Design the arm that makes and breaks 277 V, 5 A in a breaker pole, and up to 10 kA in a fault. It rides on a pivoting carrier. Positions are from the carrier's pivot (forward, up) in mm, with the contacts just touching.

- Carrier's peg: 1.7 mm, at (5.6, 4.5)
- Carrier's hub: 3.8 mm across, round the pivot, in the arm's way
- Carrier's stop: 2 mm peg at (-4.6, -3.3), under the arm while open
- Fixed tip: top face at -3.3, from -20.7 to -17.3, 4 mm wide
- Contact spring: 3.6 mm outside, 2.6 mm inside, pressing down at (-7.7, -0.2) with 5.2 N/mm x 1.4 mm = 7.3 N
- Flexible wire: 0.75 mm², welded to the flank at (-11, -1)
- Trip striker: knocks the arm upward at -8

Carrier and latch leave 1.9 mm across for it. 400,000 a year.

Current and spring force both run through a slim lever, so I blank it from 1.5 mm copper and silver-plate it. That thickness leaves 0.4 mm of play between carrier and latch.

The arm hangs on the peg by a 1.8 mm hole with 1.5 mm of copper round it. Because the peg lies beside the pivot, the carrier's last few degrees slide the arm a little across the tip and wipe it. From the hole the arm passes over the hub with 0.2 mm to spare, then drops to its working height.

The spring acts 13.3 mm from the peg and the tip 24.6 mm, so the contact force is 7.3 x 13.3 / 24.6 = 3.9 N. The arm is 2.1 mm high there, and bends with 3.9 x 11.3 / (1.5 x 2.1² / 6) = 40 MPa. A pip 1.5 mm wide keeps the spring in place.

Between tip and wire the section is 3.15 mm², or 1.6 A/mm² at 5 A. The end is deepened to a pad, flat for about 2.7 mm, that meets the tip.

The part in FreeCAD (millimetres):

```python
"""Moving contact."""

import math

import FreeCAD as App
import Part
from FreeCAD import Vector

CONTACT_T = 1.5
PRESS_X = -7.7
PRESS_Y = (-0.2, 6.3)
CONTACT_PEG, CONTACT_BORE, CONTACT_EDGE = (5.6, 4.5), 1.8, -2.3
CONTACT = [(-21, -3.3, 0.8), (-17.2, -3.3, 0.8), (-15.8, CONTACT_EDGE, 0.8), (-2.2, CONTACT_EDGE, 0.8), (-2.2, 2.1, 2), (8, 2.1, 2.35), (8, 6.9, 2.35),
           (3.6, 6.9, 2.2), (2.9, 3.9, 0.8), (-4.4, 3.9, 3), (-4.4, PRESS_Y[0], 0.8), (PRESS_X + 0.75, PRESS_Y[0]), (PRESS_X + 0.75, 1.7, 0.5),
           (PRESS_X - 0.75, 1.7, 0.5), (PRESS_X - 0.75, PRESS_Y[0]), (-17, PRESS_Y[0], 2), (-21, -0.8, 0.8)]


def outline(points):
    """A face from corners (x, y) or (x, y, radius)."""
    corners = [Vector(p[0], p[1], 0) for p in points]
    arcs = []
    ends = []  # where each corner begins and ends
    for i, point in enumerate(points):
        corner = corners[i]
        if len(point) == 2:
            arcs.append(None)
            ends.append((corner, corner))
            continue
        radius = point[2]
        back = (corners[i - 1] - corner).normalize()
        ahead = (corners[(i + 1) % len(corners)] - corner).normalize()
        half = back.getAngle(ahead) / 2
        length = radius / math.tan(half)
        start, end = corner + back * length, corner + ahead * length
        middle = corner + (back + ahead).normalize() * (radius / math.sin(half) - radius)
        arcs.append(Part.Arc(start, middle, end).toShape())
        ends.append((start, end))

    edges = []
    for i, arc in enumerate(arcs):
        if arc:
            edges.append(arc)
        edges.append(Part.LineSegment(ends[i][1], ends[(i + 1) % len(ends)][0]).toShape())
    return Part.Face(Part.Wire(edges))


contact = outline(CONTACT).translated(Vector(0, 0, -CONTACT_T / 2)).extrude(Vector(0, 0, CONTACT_T))
bore = Part.makeCylinder(CONTACT_BORE / 2, CONTACT_T + 2, Vector(*CONTACT_PEG, -CONTACT_T / 2 - 1))

result = contact.cut(bore)
Part.show(result)
```
